- Target for an inductive switch that reports a gripper jaw's end position; adjustable along the jaw's travel.
- Datum: underside of the jaw, on its centre line.
- It moves in a slot 8.2 mm wide and 8.2 high, open below, 20.5 long, with corners of 2.5 radius at the closed end.
- An M4 spindle lies along the slot, 5.2 above the datum. Turning it must shift the target without rotating it.
- The M8 switch looks up from 0.7 below the datum.
- No working load; greasy, dry surroundings.
- 8,000 a year.

An inductive switch responds best to steel, and the slot can do the guiding, so the target is simply a square nut. Bright 8 mm bar of free-cutting steel is sawn to 4 long, then drilled, tapped and zinc plated. No face needs milling.

In the 8.2 slot it has 0.1 on each side, too little to turn, so the spindle moves it 0.7 a turn. The M4 thread sits 1.1 above the square's centre. This puts the lower face 0.1 inside the jaw's underside, 0.8 from the switch and clear of whatever the jaw slides over.

At 4 long it has over five turns of thread and still leaves most of the slot for adjustment. The bar's 0.4 corners run along the slot and do no harm. The upright edges of the sawn ends are sharp and would foul the slot's 2.5 corners, but the nut works away from that end.

The model, in CadQuery:

```python
"""Switch cam. Origin: middle of the thread, which lies along X."""

import cadquery as cq

CAM_SIZE, CAM_LENGTH, CAM_R, CAM_PLAY, CAM_AXIS = 8, 4, 0.4, 0.1, 5.2
CAM_SLOT = CAM_SIZE + 2 * CAM_PLAY
CAM_DROP = CAM_AXIS - CAM_SLOT / 2
SPINDLE_D = 4

cam = (
    cq.Workplane("YZ")
    .box(CAM_SIZE, CAM_SIZE, CAM_LENGTH)
    .edges("|X")
    .fillet(CAM_R)
    .translate((0, 0, -CAM_DROP))
    .cut(cq.Workplane("YZ").circle(SPINDLE_D / 2).extrude(CAM_LENGTH / 2, both=True))
)

result = cam
```
